- A hollow arch across a mower's roof carries a lidar in the middle and an antenna at each side. This part closes the arch from below, so that rain and dirt do not reach the plugs.
- Datum: the roof's top surface on the machine's middle line.
- Front and rear walls of the arch: upright sheets, 156 mm apart inside.
- Arch top: its underside is 164 mm up in the middle and slopes down to both sides.
- Lidar lead: it needs 35 mm below that underside, in the middle.
- Mounting plates on the roof begin 330 mm to each side; cables come up through them.
- Load: it should help the arch to resist twisting under a 1 kg lidar on rough ground.
- 20 a year, painted.

Left open below, the arch would be a channel, and a channel twists easily. Welding in a bottom sheet makes it a closed box, which keeps the lidar steady and the plugs dry.

I cut one strip of 2 mm DC01, 156 mm wide to fit between the walls, and fold it twice. The middle is level for 80 mm, with its upper face 124 mm above the roof. That leaves 40 mm under the arch top, 5 more than the lidar's lead needs. From there each side slopes down at 23 degrees and lands on the roof 322 mm from the middle, 8 mm inside the mounting plates. The cables therefore rise inside the closed legs.

Two folds need only the press brake, and the straight slopes are easy to match in the walls' outline. The sheet has no holes, so water has no way up through it.

The part in CadQuery (millimetres):

```python
"""Arch soffit. y = 0 is the machine's middle line; z = 0 is the ground, 1190 below the roof's top surface."""

import math

import cadquery as cq

BEND_R = 2
ROOF_Z = 1190
ARCH_W = 160
ARCH_T = 2
ARCH_UNDER = [(322, ROOF_Z), (40, 1312)]

(foot_y, foot_z), (bend_y, bend_z) = ARCH_UNDER
slope = math.atan2(bend_z - foot_z, foot_y - bend_y)

# The upper side of the sheet, with square ends and mitred corners
arch_over = [
    (bend_y + ARCH_T * math.tan(slope / 2), bend_z + ARCH_T),
    (foot_y + ARCH_T * math.sin(slope), foot_z + ARCH_T * math.cos(slope)),
]
half = [*ARCH_UNDER[::-1], *arch_over[::-1]]

result = (
    cq.Workplane("YZ")
    .polyline([*half, *((-y, z) for y, z in reversed(half))])
    .close()
    .extrude(ARCH_W / 2 - ARCH_T, both=True)
    # Inside of the bends
    .edges("|X")
    .edges(">>Z[-2]")
    .fillet(BEND_R)
    # Outside of the bends
    .edges("|X")
    .edges(">Z")
    .fillet(BEND_R + ARCH_T)
)
```
